Here the hand of an arm prosthesis plugs in and is turned: the part receives a plug 36 mm across and 18.8 mm long, runs in two 40 x 50 x 6 mm bearings that begin 2 and 16 mm behind the wrist face, and carries a 4 mm wide drive gear with a 10 mm bore behind a 1 mm retaining disc. Nineteen sprung balls on the plug, 2 mm in diameter, stand out 0.5 mm at 3.5 mm from the face and must centre it yet let go; a 3 mm wide catch reaches to a radius of 19.2 mm with its hook 3.35 mm from the face, and must hold 50 N of pull. Up to 2.2 N m pass to a 3.1 mm hole in the plug's end, 11 mm off the axis, and a 6 mm slip ring rotor comes through the middle; 12 a year.

Bearing seats, plug bore and gear spigot must share one axis, so this is a turned part, in 7075-T6 bar, drilled afterwards in a jig.

The bore is 36 mm and 19 mm deep, with a 0.8 mm chamfer to lead the plug in. A 43 mm flange, 2 mm thick, stops the front bearing. The 40 mm seat behind it carries both.

One groove serves balls and catch. Its front edge starts as a 35° ramp, by which the balls leave, and ends in a square step for the hook. The groove goes to a radius of 19.3 mm and leaves a wall of 0.7 mm. That is thin, but the front bearing's ring surrounds it there.

A 3 mm floor carries a pressed 3 mm driving pin; 2.2 N m on 11 mm load it with 200 N. Three countersunk M2 screws through the floor hold the gear, which is centred on a 10 mm spigot with a 6 mm bore.

The model, in build123d:

```python
"""Wrist socket."""

import math
from build123d import *

Z = Vector(0, 0, 1)
CUT = Mode.SUBTRACT
LEAD_IN = 0.3  # chamfer of seats and spigots
TIGHT = 0.02  # interference of the driving pin's press fit, and play of the gear on its spigot
BEARING_FIT = 0.008  # interference of a bearing's seat
CLEAR = {1.6: 1.8, 2: 2.4, 2.5: 2.9, 3: 3.4, 4: 4.5}
ROTATOR_BEARING = (40, 50, 6)
ROTATOR_BEARINGS = (2, 16)
SOCKET_L, SOCKET_SPIGOT, DISC_T = 22, 10, 1
ROTATOR_FACE = 4
GEAR_SCREW_R = 7.6
KEY_R = 11
COAX_D = 6
GROOVE_R, GROOVE_RAMP, GROOVE_Z = 19.3, 35, (2.45, 3.25, 5.25)  # the balls leave by the ramp, and the catch holds behind the square step
PLUG_D = 36
PLUG_L = 19
RAMP_R = PLUG_D / 2 + (GROOVE_Z[1] - GROOVE_Z[0]) * math.tan(math.radians(GROOVE_RAMP))
NOSE_SCREW_ANGLES = (60, 180, 300)


def sin(angle):
    return math.sin(math.radians(angle))


def cos(angle):
    return math.cos(math.radians(angle))


def polar(r, angle, about=(0, 0)):
    return about[0] + r * cos(angle), about[1] + r * sin(angle)


def frame(at, z, x=None):
    return Plane(origin=at, z_dir=z, x_dir=x).location


def outline(*corners):
    """A face through corners (u, v) or (u, v, radius)."""
    face = Face(Wire.make_polygon([(c[0], c[1], 0) for c in corners]))
    for u, v, r in (c for c in corners if len(c) > 2):
        face = face.fillet_2d(r, [min(face.vertices(), key=lambda p: math.hypot(p.X - u, p.Y - v))])
    return face


def turned(*profile, at=(0, 0, 0), way=Z, mode=Mode.ADD):
    """Revolves a profile of (radius, height) or (radius, height, fillet) about the line through at."""
    revolve(frame(at, way) * (Plane.XZ * outline(*profile)), Axis(at, way), mode=mode)


def hole(at, way, d, depth, lead=0.0):
    """A flat-bottomed hole or seat, with a lead-in chamfer."""
    mouth = [(d / 2 + lead, 0), (d / 2, lead)] if lead else [(d / 2, 0)]
    turned((0, 0), *mouth, (d / 2, depth), (0, depth), at=at, way=way, mode=CUT)


def countersunk(at, way, d, depth, sunk=0.0):
    """For ISO 10642."""
    rim = 1.12 * d + sunk
    hole(at, way, CLEAR[d], depth, rim - CLEAR[d] / 2)


r, bore, end = (ROTATOR_BEARING[0] + BEARING_FIT) / 2, PLUG_D / 2, SOCKET_L + DISC_T + ROTATOR_FACE
low, step, high = GROOVE_Z
with BuildPart() as socket:
    turned((bore + 0.8, 0), (r + 1.5, 0), (r + 1.5, ROTATOR_BEARINGS[0]), (r, ROTATOR_BEARINGS[0]), (r, SOCKET_L - LEAD_IN), (r - LEAD_IN, SOCKET_L), ((SOCKET_SPIGOT - TIGHT) / 2, SOCKET_L), ((SOCKET_SPIGOT - TIGHT) / 2, end - LEAD_IN),
           (SOCKET_SPIGOT / 2 - LEAD_IN, end), (COAX_D / 2, end), (COAX_D / 2, PLUG_L), (bore, PLUG_L), (bore, 0.8))
    turned((bore, low), (RAMP_R, step), (GROOVE_R, step), (GROOVE_R, high), (bore, high), mode=CUT)
    for angle in NOSE_SCREW_ANGLES:
        countersunk((*polar(GEAR_SCREW_R, angle), PLUG_L), Z, 2, SOCKET_L - PLUG_L)
    hole((KEY_R, 0, PLUG_L), Z, 3 - TIGHT, SOCKET_L - PLUG_L)

result = socket.part
```
